The cap joins three turning things in a quadcopter motor: shaft, magnet ring and propeller. Heights are from the motor's mounting face.

The shaft's seat is 6.03 mm in diameter, above a collar whose top is at 15.3 mm. The cap must hold on it by grip alone. The steel ring has a bore of 30.7 mm and an outside of 33.5 mm, and its top edge is at 16.5 mm. It too must stay on by grip and run true, down to -20 °C. Inside it sit fourteen magnets, 5.4 mm wide, with their tops at 15 mm; they need even spacing. The propeller's hub, 13.5 mm across, is clamped down at 20.5 mm and must not slip.

Fixed copper windings reach up to 16.7 mm and need cooling air. Torque peaks at 0.3 N m; speed is 21,500 rpm, and about 27,000 for seconds. Make 8,000 a year.

All three seats must be concentric at 21,500 rpm, so the cap is turned from 7075-T6 and then milled. Seats are masked for anodising.

The 6 mm bore is 0.03 mm tight on the shaft. The spigot for the ring is 30.78 mm, so 0.08 mm tight. At -20 °C the aluminium shrinks 0.014 mm more than the steel, and the ring still grips.

The underside is at 17.3 mm, 0.6 mm above the windings. Five pairs of spokes, each 1.3 mm wide, leave the rest open for air. Their main load is torque: 0.3 N m / 14.3 mm = 21 N over ten spokes. Even as plain cantilevers they see about 22 MPa at the hub.

Fourteen notches in the spigot's lower edge leave small ribs that space the magnets. Twelve V grooves, 0.3 mm deep, roughen the propeller's seat against slipping.

The model, in FreeCAD:

```python
"""Bell cap."""

import math
import FreeCAD as App
import Part
from FreeCAD import Vector

BELL_D, RING_WALL = 33.5, 1.4  # the wall carries the magnets' flux below the steel's knee
RING_BORE = BELL_D - 2 * RING_WALL
STACK_H = 7
POLES = 14
MAGNET_W = 5.4
MAGNET_H = 8
BEARING_BORE = 6
Z_STATOR = 7.5
Z_TUBE = Z_STATOR + STACK_H
Z_MAGNET = Z_STATOR + (STACK_H - MAGNET_H) / 2
Z_RING_TOP = 16.5
RIB_H, SPIGOT_BORE = 0.7, 29  # ribs on the cap that space the magnets
COLLAR_H = 0.8
Z_HUB = Z_TUBE + COLLAR_H
Z_ROOM, Z_RIM, Z_CROWN, Z_SEAT = 17.3, 18.8, 19.8, 20.5
SEAT_D, HUB_D, RIM_CHAMFER = 13.5, 11, 1
SPOKES, SPOKE_W, SPOKE_GAP, VENT_IN, VENT_OUT, VENT_CORNER = 5, 1.3, 2.8, 7.2, 14.3, 1.3  # five pairs of spokes
SERRATIONS, SERRATION = 12, 0.3  # V grooves in the propeller's seat
SPIGOT_D = RING_BORE + 0.08  # the flux ring is pressed on, so that it runs true to the shaft

ORIGIN, Z_AXIS = Vector(0, 0, 0), Vector(0, 0, 1)


def turned(profile):
    """A solid of revolution about z from corners (radius, z)."""
    points = [Vector(radius, 0, z) for radius, z in profile]
    return Part.Face(Part.makePolygon(points + points[:1])).revolve(ORIGIN, Z_AXIS, 360)


def vent(y, middle):
    """A vent with round corners, from a side along x at y to its mirror image across the angle middle."""
    side = []
    for radius, reach in ((VENT_IN, VENT_IN + VENT_CORNER), (VENT_OUT, VENT_OUT - VENT_CORNER)):
        centre = Vector(math.sqrt(reach**2 - (y + VENT_CORNER)**2), y + VENT_CORNER, 0)
        on_rim = centre * (radius / reach)
        on_side = Vector(centre.x, y, 0)
        towards_corner = (on_rim - centre) + (on_side - centre)
        side.append((on_rim, centre + towards_corner * (VENT_CORNER / towards_corner.Length), on_side))
    along = Vector(math.cos(middle), math.sin(middle), 0)
    across = Vector(-math.sin(middle), math.cos(middle), 0)
    inner, outer = side
    inner_far, outer_far = [[p - across * (2 * p.dot(across)) for p in corner] for corner in side]
    edges = [
        Part.Arc(*inner),
        Part.LineSegment(inner[2], outer[2]),
        Part.Arc(*reversed(outer)),
        Part.Arc(outer[0], along * VENT_OUT, outer_far[0]),
        Part.Arc(*outer_far),
        Part.LineSegment(outer_far[2], inner_far[2]),
        Part.Arc(*reversed(inner_far)),
        Part.Arc(inner_far[0], along * VENT_IN, inner[0]),
    ]
    return Part.Face(Part.Wire([e.toShape() for e in edges])).extrude(Vector(0, 0, Z_SEAT))


r, bore, spigot, z_rib = BELL_D / 2, BEARING_BORE / 2, SPIGOT_D / 2, Z_MAGNET + MAGNET_H - RIB_H
cap = turned([(bore + 0.3, Z_HUB), (HUB_D / 2, Z_HUB), (HUB_D / 2, Z_ROOM), (SPIGOT_BORE / 2, Z_ROOM), (SPIGOT_BORE / 2, z_rib), (spigot - 0.3, z_rib),
              (spigot, z_rib + 0.3), (spigot, Z_RING_TOP), (r, Z_RING_TOP), (r, Z_RIM - RIM_CHAMFER), (r - RIM_CHAMFER, Z_RIM), (SEAT_D / 2, Z_CROWN),
              (SEAT_D / 2, Z_SEAT), (bore, Z_SEAT), (bore, Z_HUB + 0.3)])

vents = [vent(-SPOKE_GAP / 2, 0), vent(SPOKE_GAP / 2 + SPOKE_W, math.pi / SPOKES)]
for i in range(SPOKES):
    for v in vents:
        cap = cap.cut(v.rotated(ORIGIN, Z_AXIS, i * 360 / SPOKES))

# a notch for each magnet
notch_w = MAGNET_W + 0.1
notch = Part.makeBox(5, notch_w, 2 * RIB_H, Vector(spigot - 2.5, -notch_w / 2, z_rib - RIB_H))
for i in range(POLES):
    cap = cap.cut(notch.rotated(ORIGIN, Z_AXIS, i * 360 / POLES))

groove_w = SERRATION * math.sqrt(2)
groove = Part.makeBox(SEAT_D / 2, groove_w, groove_w, Vector(-SEAT_D / 4, -groove_w / 2, -groove_w / 2))
groove.rotate(ORIGIN, Vector(1, 0, 0), 45)
groove.translate(Vector(SEAT_D / 3, 0, Z_SEAT))
for i in range(SERRATIONS):
    cap = cap.cut(groove.rotated(ORIGIN, Z_AXIS, i * 360 / SERRATIONS))

result = cap.removeSplitter()
Part.show(result)
```
